A removable meat rack needs an outer frame that carries its cross bars and wires and rests in notched uprights at both sides of a chilled, damp chamber. The notches have seats of 3 mm radius behind lips 7 mm high; the lips of opposite uprights measure 465.6 mm over their outer faces, the uprights' backs stand 490.6 mm apart, and measured forward from the air duct's face, the notched flanges stand at 53, 83, 305 and 335 mm, with the shut door at 460 mm. Three 6 mm cross bars, level with the side rods and 95 mm apart with the middle one 198 mm from the duct, bring in 100 N of spread meat, half to each side; with two racks in each fridge, 4,000 frames are needed a year.

The seats' 3 mm radius asks for a 6 mm round rod, and the damp and the food for 304 stainless, polished after welding.

The frame measures 480 × 380 mm outside. Its side rods then lie 1.2 mm outside the lips, which hold the rack sideways until it is lifted; forward, they catch its front cross bar after 9 mm. It can move back by 8 mm before it meets the duct.

Between the inner flanges each side rod spans 222 mm and takes three loads of 16.7 N. The bending moment at the middle is about 1,190 N mm, and over a section modulus of 21.2 mm³ that makes 56 MPa, well below yield.

One rod is bent round four corners of 9 mm centre-line radius, one and a half times its diameter. The ends meet with a 0.2 mm gap in the middle of the back, where one butt weld closes the frame away from the seats.

The part in CadQuery (millimetres):

```python
"""Rack frame.

The origin is the frame's middle, at the rod's centre line and 198 mm forward
of the duct's face; +Y points back to the duct.
"""

import cadquery as cq

RACK_W = 480
RACK_D = 380
ROD = 6
ROD_R = 9
RACK_X = (RACK_W - ROD) / 2


def rack_frame_path():
    y = (RACK_D - ROD) / 2
    return (
        cq.Workplane("XY")
        .moveTo(0.1, y)
        .lineTo(RACK_X - ROD_R, y)
        .tangentArcPoint((RACK_X, y - ROD_R), relative=False)
        .lineTo(RACK_X, -y + ROD_R)
        .tangentArcPoint((RACK_X - ROD_R, -y), relative=False)
        .lineTo(-RACK_X + ROD_R, -y)
        .tangentArcPoint((-RACK_X, -y + ROD_R), relative=False)
        .lineTo(-RACK_X, y - ROD_R)
        .tangentArcPoint((-RACK_X + ROD_R, y), relative=False)
        .lineTo(-0.1, y)
        .wire()
    )


path = rack_frame_path()

result = (
    cq.Workplane("YZ", origin=(0.1, (RACK_D - ROD) / 2, 0))
    .circle(ROD / 2)
    .sweep(path)
)
```
